The column that carries a robot's tray ends in a foot, which also closes the top of the base. One per robot, 1,000 a year. Datum is the column's axis at the base's flat steel deck.

Into the foot goes an aluminium tube of 100 mm outside diameter, welded, its end 5 mm above the deck. Four 6 mm aluminium gussets are welded on along the diagonals, out to a radius of 122 mm.

The deck has eight M6 threads on a 318 mm circle, in pairs 5 degrees each side of the diagonals. Two 6 mm pins stand 6 mm out of it at (0, ±110).

The surrounding cover has an opening of 204 mm radius; leave a small, even gap. The top is seen, so nothing should stand proud there and the pins should stay hidden.

The column brings down 115 N m of bending.

Tube and gussets are aluminium and get welded on, so the foot is a weldable 6061 plate, 10 mm thick and laser-cut. At 400 mm across it fills the cover's opening with a 4 mm gap.

A 100.4 mm hole takes the tube. The eight screws are countersunk to lie flush. The two pin holes are blind, 6.1 mm wide and 6.5 mm deep from below, so 3.5 mm of metal hides them.

Bent along a diagonal, the worst-loaded screw pulls 115,000 x 158 / 101,000 = 180 N. Its pair pulls 360 N, 37 mm outside its gusset: 13 N m, or 13 MPa over a 60 mm wide strip. Even metal softened by welding carries that.

Screw and pin holes are drilled after welding, because heat would move them. The disc is coated together with the column, with the pin holes plugged: the pins have only 0.05 mm to spare each side, and a coat of paint can fill that.

CAD program (build123d, mm):

```python
"""Foot disc."""

from math import cos, radians, sin
from build123d import *

CLEAR = {3: 3.4, 4: 4.5, 5: 5.5, 6: 6.6, 8: 9}  # ISO 273 medium
SUNK_HEAD = 2.24  # ISO 10642: head over thread
DOWEL_SOCKET = (6.1, 6.5)
TUBE_D = 100
TUBE_PLAY = 0.2
FOOT_D = 400
FLANGE_T = 10
FOOT_PCD, FOOT_PAIR = 318, 5  # the screws stand in pairs, so many degrees each side of a gusset
FOOT_DOWEL_Y = 110


def polar(radius, angle):
    return radius * cos(radians(angle)), radius * sin(radians(angle))


BOTH = (1, -1)
ON = (Align.CENTER, Align.CENTER, Align.MIN)
FOOT_SCREWS = [polar(FOOT_PCD / 2, 45 + 90 * k + s * FOOT_PAIR) for k in range(4) for s in BOTH]
FOOT_DOWELS = [(0, s * FOOT_DOWEL_Y) for s in BOTH]

with BuildPart() as disc:
    Cylinder(FOOT_D / 2, FLANGE_T, align=ON)
    Hole(TUBE_D / 2 + TUBE_PLAY)
    with Locations(Plane.XY.offset(FLANGE_T)), Locations(*FOOT_SCREWS):
        CounterSinkHole(CLEAR[6] / 2, SUNK_HEAD * 6 / 2, counter_sink_angle=90)
    with Locations(*FOOT_DOWELS):  # blind, from below
        Hole(DOWEL_SOCKET[0] / 2, DOWEL_SOCKET[1])

result = disc.part
```
